Cabinet doors here open into a narrow gangway and must stop by themselves at 105°. One link per door does it, between a screw on the door and a screw on the frame.

Positions are from the hinge axis with the door shut, first along the door, then into the cabinet:
- door screw: 90 and 19.5 mm
- frame screw: 155 and 40 mm

Both are shoulder screws, 8 mm in diameter, with 2.5 mm between bracket and head. The heads are 13 mm across. The link must not hinder shutting, because the door has to press on its foam seal.

Someone may shove the open door with 50 N at its edge, 433 mm from the hinge. At 105° the link's line passes 68 mm from the hinge, so it pulls with 50 × 433 / 68 = 318 N.

It works dry, indoors, and nobody will oil or repaint it. 480 a year.

The two screws are 68.2 mm apart with the door shut and 207.0 mm at 105°. A flat link with a hole at one end and a slot at the other can follow that and stop the door with the slot's end.

It is laser cut from 2 mm galvanised sheet and tumbled. Paint would wear off where the screws slide, zinc on the faces needs no care. The cut edges, on which the shoulders slide, are bare steel: in dry indoor air the zinc beside them is guard enough. The thickness leaves 0.5 mm under the screw heads, so the link swings freely.

Hole and slot are 8.4 mm wide for the 8 mm shoulders. The slot's far end meets the frame screw at 207.0 mm. Its near end leaves 4 mm spare, so the link never holds the door off its seal.

The link is 20 mm wide with round ends, 231 mm long overall. Beside the slot, two strips of 5.8 × 2 mm carry 318 N at 14 MPa. Beyond the slot's end 10 mm of metal take the stop.

The part in build123d (millimetres):

```python
"""Door stay. Its origin is the centre of the door screw's hole, on the lower face, not the hinge axis; x runs along the link to the slot."""

from build123d import *

SHEET, THIN = 2, 1.5  # shell and plates; doors
DOOR_Y = -20
DOOR_IN = DOOR_Y + THIN
HINGE_INSET = 7
DOOR_SWING = 105
HINGE_Y = DOOR_Y + HINGE_INSET
STAY_PIVOT = 90
STAY_GUIDE = 155
STAY_REACH = 25
STAY_W = 20
SHOULDER_D = 8


def stay_line(angle):
    """From a stay's pivot on the door, open by angle, to its guide on the frame: x away from the hinge, y inward."""
    pivot = Vector(STAY_PIVOT, DOOR_IN + STAY_REACH - HINGE_Y).rotate(Axis.Z, -angle)
    return Vector(STAY_GUIDE, SHEET + STAY_REACH - HINGE_Y) - pivot


CUT = Mode.SUBTRACT

play = 0.4
shut, opened = (stay_line(angle).length for angle in (0, DOOR_SWING))
with BuildPart() as p:
    with BuildSketch():
        SlotCenterPoint((opened / 2 + 2, 0), (0, 0), STAY_W)
        SlotCenterPoint(((shut + opened) / 2 - 2, 0), (opened - play / 2, 0), SHOULDER_D + play, mode=CUT)
        Circle((SHOULDER_D + play) / 2, mode=CUT)
    extrude(amount=SHEET)

result = p.part
```
